- Closes one long side of a table's bed, so that a small screw which falls onto the bed cannot roll off into the electrics below.
- Datum: the bed's underside and the middle of its length.
- The bed is 534 long and 10 thick. Its edge has M3 threads, 6.5 deep, at 0 and ±230 along, 5 up.
- Cross bars close both ends of the bed, 534 apart.
- The deck's underside lies 42 up.
- Smallest screw to stop: head 2.5 across, 2 long under the head.
- No load beyond a falling screw; indoors, dry.
- Four in each machine, 1200 a year.

The gaps decide this part, since a 2.5 mm head must not pass. At 40 mm high the fence ends 2 mm under the deck, and at 533 mm long it leaves 0.5 mm at each cross bar.

It carries nothing, so 1 mm galvanised sheet is enough, laser cut flat with no bends or paint. The lower edge is flush with the bed's underside, which lets the three holes fall 5 mm up, on the bed's threads. They are 3.8 mm for M3 screws, so the fence can be shifted until both ends are clear.

The corners have a 1 mm radius. Both faces are alike, so one blank fits either side of either bed.

The part in build123d (millimetres):

```python
"""Fence. With the cross bars, two of them make the bed a closed trough: a screw that falls onto the bed stays off the electrics"""

from build123d import *

UP = (0, 0, 1)
RIGHT = (1, 0, 0)
CUT = Mode.SUBTRACT
Y_STROKE = 400
END_PAST = 67
SHOULDER_Z = 10
BED_HALF = Y_STROKE / 2 + END_PAST
FENCE_T, FENCE_H, FENCE_SCREWS_Y = 1, 40, (-230, 0, 230)


def facing(spot, way, x_way=None):
    """A place whose z points along way."""
    return Plane(origin=spot, x_dir=x_way, z_dir=way).location


def span(size, middle=0):
    return middle - size / 2, middle + size / 2


def turned(profile, spots=((0, 0, 0),), way=UP, mode=Mode.ADD):
    """A profile of (radius, height) revolved at each spot."""
    body = Solid.revolve(Face(Wire.make_polygon([(r, 0, z) for r, z in profile])), 360, Axis.Z)
    with Locations(*(facing(spot, way) for spot in spots)):
        add(body, mode=mode)


def holes(spots, way, d, depth, sink=None, lead_in=0):
    """Holes into the face that looks along way; sink is a counterbore's diameter and depth."""
    mouth = [(sink[0] / 2, 0), (sink[0] / 2, -sink[1]), (d / 2, -sink[1])] if sink else [(d / 2 + lead_in, 0), (d / 2, -lead_in)] if lead_in else [(d / 2, 0)]
    turned([(0, 0), *mouth, (d / 2, -depth), (0, -depth)], spots, way, CUT)


def outline(corners):
    """A flat shape from corners (u, v) or (u, v, radius)."""
    with BuildSketch() as shape:
        Polygon(*(c[:2] for c in corners), align=None)
        for u, v, r in (c for c in corners if len(c) == 3):
            fillet(vertices().sort_by_distance((u, v, 0))[0], r)
    return shape.sketch


def along_x(shape, xs, mode=Mode.ADD):
    """A shape drawn in (y, z), extruded between two x."""
    extrude(Plane.YZ.offset(min(xs)) * shape, abs(xs[1] - xs[0]), dir=RIGHT, mode=mode)


def oblong(us, vs, r):
    return outline([(us[0], vs[0], r), (us[1], vs[0], r), (us[1], vs[1], r), (us[0], vs[1], r)])


with BuildPart() as fence:
    along_x(oblong(span(2 * BED_HALF - 1), (0, FENCE_H), 1), span(FENCE_T))
    holes([(FENCE_T / 2, y, SHOULDER_Z / 2) for y in FENCE_SCREWS_Y], RIGHT, 3.8, FENCE_T)

result = fence.part
```
